- Floor of the revolving house of a 1:87 steam shovel kit; 5,000 a year, from a plastics moulder.
- Datum: swing axis at the floor's top; x rearward, z up.
- Below: flat turntable ring, radius 7.3 to 8.3, top at z -2.7, its teeth reaching radius 9.2; 2.8 mm centre pin to be held.
- Boom foot, 6.1 wide: 1 mm pin at x -12.5, z -1.5. Its heel, 1.6 thick, runs back to x -3 with its top at z -0.9, and must bear upward.
- Wall inner faces: y ±14, x 33.5. Outer faces: y ±15, x 34.5. Front: x -10. Doorways in both side walls: x -8.6 to -1.4 and 10 to 19.4.
- Boiler bore 8.8 at x 28.
- Machinery frames 1.2 thick at y ±7, with 3 mm tabs at x 7.2 and 17.5.
- 1.2 mm pegs: (15, ±3.5), (5, 10.5), 0.8 long; (-3, -10.8), (19.2, 0), 2.5 long. Lever tab 0.61 x 3 at (-8.5, -10).
- Load: 1 N in any direction at the boom head, 33 mm ahead of its pin and 73 mm above it.

Everything in the house stands on this floor, and the boom hangs from its front. A slab deep enough for the long pegs would be 2.5 mm thick and would sink as it cooled. I use a 0.9 mm polystyrene floor with beams 1.6 mm deep, drawn along the swing axis.

A ring under the floor, 1 mm wide and 1.8 mm deep, rests on the turntable, and the beams stay 0.2 mm above it. The ring is open in front for the boom's heel.

A sideways push of 1 N at the boom head twists its foot by 33 N mm. The two lugs, 1.5 mm thick, run back 9.5 mm beside the heel and take this as side forces of about 3.5 N. The 73 N mm that tips the boom also falls on them, and is to be tested. Their pin holes need a sliding pin in the mould, and they have no draft, so they may drag.

The treads, sunk 0.15 mm into the front of the two steps, run out through the steps' lower edge. Closed 0.75 mm above it, they would lock the floor in its mould.

Kerbs 0.8 mm high locate walls and boiler. The long pegs get bosses among the beams.

The model, in CadQuery:

```python
"""Deck."""

import cadquery as cq

WALL = 0.8
PANEL = 1.0
CEMENT = 0.15
CUT_PLAY = 0.25
WIRE = 1.0
PEG = 1.2
RELIEF = 0.15
RING_TOP = 13.8
RING_IN = 7.3
KING_D, KING_HUB = 2.8, 5
DECK_Z, DECK_T, DECK_LIP, BEAM_H = 16.5, 0.9, 0.3, 1.6
FRONT = -10
REAR = 34.5
HALF_W = 15
INSIDE = HALF_W - PANEL
OPENINGS = ((-8.6, -1.4), (10, 19.4))
BEAM_XS, STEP_W, STEP_H = (-0.3, 10.2, 20.7, 31.2), 7, 2.3
SOCKET_L = DECK_T + BEAM_H  # for the pegs of seat and steam pipe
BOILER_X = 28
BOILER_D = 10.8
LEVERS_AT = (-8.5, -10)
LEVER_T = 0.61
SEAT_AT = (-3, -10.8)
FRAME_IN = 6.4
FRAME_T = 1.2
TAB_XS = (7.2, 17.5)
TAB_L = 3
ENGINES_AT = ((15, -3.5), (15, 3.5), (5, 10.5))
PIPE_X = 19.2
FOOT = (-12.5, 15)
FOOT_D = 4.2
LUG_T = 1.5
HEEL_L = 9.5
BOOM_OUT = 3.05
LUG_Y = BOOM_OUT + CEMENT / 2


def patch(plane, x0, x1, y0, y1, height):
    """A block on a workplane, between these local coordinates."""
    return plane.moveTo((x0 + x1) / 2, (y0 + y1) / 2).rect(x1 - x0, y1 - y0).extrude(height)


nose, eye = FRONT - DECK_LIP, (FOOT[0], FOOT[1] - DECK_Z)
top = cq.Workplane("XY")
under = cq.Workplane("XY", origin=(0, 0, -DECK_T))

deck = (
    patch(top, nose, REAR, -HALF_W - DECK_LIP, HALF_W + DECK_LIP, -DECK_T)
    .pushPoints([(x, s * (FRAME_IN + FRAME_T / 2)) for x in TAB_XS for s in (-1, 1)])
    .rect(TAB_L + CEMENT, FRAME_T + CEMENT)
    .cutThruAll()
    .pushPoints([LEVERS_AT])
    .rect(LEVER_T + CEMENT, TAB_L + CUT_PLAY)
    .cutThruAll()
    .pushPoints(ENGINES_AT)
    .circle((PEG + CEMENT) / 2)
    .cutThruAll()
)

# sills and cross beams
beams = patch(under, BEAM_XS[0], BEAM_XS[-1], INSIDE - 2 * PANEL, INSIDE - PANEL, -BEAM_H)
beams = beams.union(patch(under, nose, BEAM_XS[0] + PANEL / 2, HALF_W - PANEL, HALF_W, -BEAM_H))
for x in BEAM_XS:
    inner = RING_IN + 0.5 if x < RING_IN else 0
    beams = beams.union(patch(under, x - PANEL / 2, x + PANEL / 2, inner, HALF_W - DECK_LIP, -BEAM_H))
deck = deck.union(beams.mirror("XZ", union=True))

# sockets for seat and steam pipe, tied to the cross beams
sockets = under.pushPoints([SEAT_AT, (PIPE_X, 0)]).circle((PEG + CEMENT) / 2 + WALL).extrude(-BEAM_H)
tie = (
    under.moveTo((SEAT_AT[0] + BEAM_XS[0]) / 2, SEAT_AT[1])
    .slot2D(BEAM_XS[0] - SEAT_AT[0] + WALL, WALL)
    .extrude(-BEAM_H)
)
holes = top.pushPoints([SEAT_AT, (PIPE_X, 0)]).circle((PEG + CEMENT) / 2).extrude(-SOCKET_L)
deck = deck.union(sockets).union(tie).cut(holes)

# steps
steps = patch(under, nose, nose + PANEL, HALF_W - STEP_W, HALF_W, -STEP_H)
deck = deck.union(steps.mirror("XZ", union=True))

# their treads, open below so that the mould can draw
treads = (
    cq.Workplane("YZ", origin=(nose, 0, -DECK_T - STEP_H + WALL / 2))
    .rarray(2 * HALF_W - STEP_W, 1, 2, 1)
    .rect(STEP_W - 2 * WALL, STEP_H)
    .extrude(RELIEF)
)
deck = deck.cut(treads)

# roller path, open in front for the boom's heel, and the centre pin's socket
ring_h = RING_TOP + DECK_T - DECK_Z
path = (
    under.circle(RING_IN + PANEL)
    .circle(RING_IN)
    .extrude(ring_h)
    .cut(patch(under, nose, 0, -LUG_Y, LUG_Y, ring_h))
)
hub = under.circle(KING_HUB / 2).circle((KING_D + CEMENT) / 2).extrude(ring_h)
deck = deck.union(path).union(hub)

# lugs for the boom's foot, which run back beside its heel
side = cq.Workplane("XZ", origin=(0, -LUG_Y, 0))
lug = (
    side.moveTo(*eye)
    .circle(FOOT_D / 2)
    .extrude(LUG_T)
    # square up to the mould's parting
    .union(patch(side, eye[0] - FOOT_D / 2, eye[0], eye[1], -DECK_T / 2, LUG_T))
    .union(patch(side, eye[0], nose + PANEL, eye[1] - FOOT_D / 2, 0, LUG_T))
    .union(patch(side, nose, eye[0] + HEEL_L, -DECK_T - BEAM_H, 0, LUG_T))
    .cut(side.moveTo(*eye).circle((WIRE + CEMENT) / 2).extrude(LUG_T))
)
deck = deck.union(lug.mirror("XZ", union=True))

# kerbs that locate walls and boiler
kerbs = (
    patch(top, OPENINGS[0][1] + 1, OPENINGS[1][0] - 1, INSIDE - WALL, INSIDE, WALL)
    .union(patch(top, OPENINGS[1][1] + 1, REAR - PANEL, INSIDE - WALL, INSIDE, WALL))
    .union(patch(top, REAR - PANEL - WALL, REAR - PANEL, BOILER_D / 2, INSIDE, WALL))
    .mirror("XZ", union=True)
)
boiler_kerb = (
    cq.Workplane("XY", origin=(BOILER_X, 0, 0))
    .circle((BOILER_D - 2 * PANEL - CEMENT) / 2)
    .circle((BOILER_D - 2 * PANEL - 2 * WALL) / 2)
    .extrude(WALL)
)
result = deck.union(kerbs).union(boiler_kerb)
```
